Dust and fine swarf on a caliper's scale must be kept from the sensor that passes 0.2 mm above it, so each end of the sliding head needs a seal that sweeps the surface. From the scale's surface and the middle of the seal's seat, the housing's underside is 0.95 mm up and has two holes, 1.4 mm square, 5.5 mm either side of the middle. They are 2.2 mm deep at the jaws' end of the head but only 1.3 mm at the other, where about half of each opens into the battery's bay. The scale lies in a recess 13 mm wide, with its surface 0.05 mm below the beam's face, and the head's end is 2.2 mm away. Drag should stay near 0.1 N so that the head still slides freely. With two on every caliper, 200,000 are needed a year, and they meet oil.

Low drag calls for a lip that bends rather than a block that is squeezed. The lip slants outward from the body to a tip 1.9 mm from the middle, inside the head's end, and is 0.25 mm high at its tip. Drawn free, it reaches 0.1 mm below the scale's surface, so it always touches and bends lightly. At 12.8 mm long it fits inside the 13 mm recess and sweeps nearly its full width.

I mould it in thermoplastic elastomer, which is soft enough for this lip and needs no curing. The grade must resist oil, as soft polyurethane ones do; the common styrenic ones swell in it. The mould parts along the lip's underside.

Two pegs, 1.6 mm square and 1 mm high, press into the 1.4 mm holes and hold it without glue or screws. Their chamfered ends start easily, and the body seats first at both ends of the head: squeezed to 1.4 mm square, a peg lengthens to about 1.2 mm, which clears even the 1.3 mm holes at the battery's end. A peg 1.2 mm high would lengthen to about 1.5 mm, 0.2 mm more than those holes' depth, and could meet the half of the hole's end that is closed.

The model, in CadQuery:

```python
"""Wiper. A slanting lip that bends on the scale's label, and two pegs that are pressed into the housing.

X runs outward from the middle of the seat, and Z up from the beam's face, which is 0.05 mm above the scale's surface.
"""

import cadquery as cq

LABEL_SINK = 0.05
LIP_TOP = 0.8
NIP = 0.1  # the gap between the housing's underside and the top of the head's steel slider, which is at LIP_TOP
RIM_Z = LIP_TOP + NIP
WIPER_L = 12.8
WIPER_W = 1.8
WIPER_SQUEEZE = 0.1
WIPER_HEEL, WIPER_TIP, WIPER_LIP = (0.3, 0.3), (1.9, -LABEL_SINK - WIPER_SQUEEZE), 0.25
PEG = 1.6
PEG_Y = 5.5
PEG_H = 1  # squeezed into its hole, a peg lengthens to about 1.2 mm, and the shallower holes are 1.3 mm deep

lip = (
    cq.Workplane("XZ")
    .polyline([
        (-WIPER_W / 2, WIPER_HEEL[1]), WIPER_HEEL, WIPER_TIP, (WIPER_TIP[0], WIPER_TIP[1] + WIPER_LIP), (WIPER_W / 2, RIM_Z - WIPER_LIP),
        (WIPER_W / 2, RIM_Z), (-WIPER_W / 2, RIM_Z),
    ])
    .close()
    .extrude(WIPER_L / 2, both=True)
)
pegs = (
    cq.Workplane("XY", origin=(0, 0, RIM_Z))
    .pushPoints([(0, -PEG_Y), (0, PEG_Y)])
    .rect(PEG, PEG)
    .extrude(PEG_H)
)
wiper = lip.union(pegs).edges(">Z").chamfer(0.3)

result = wiper
```
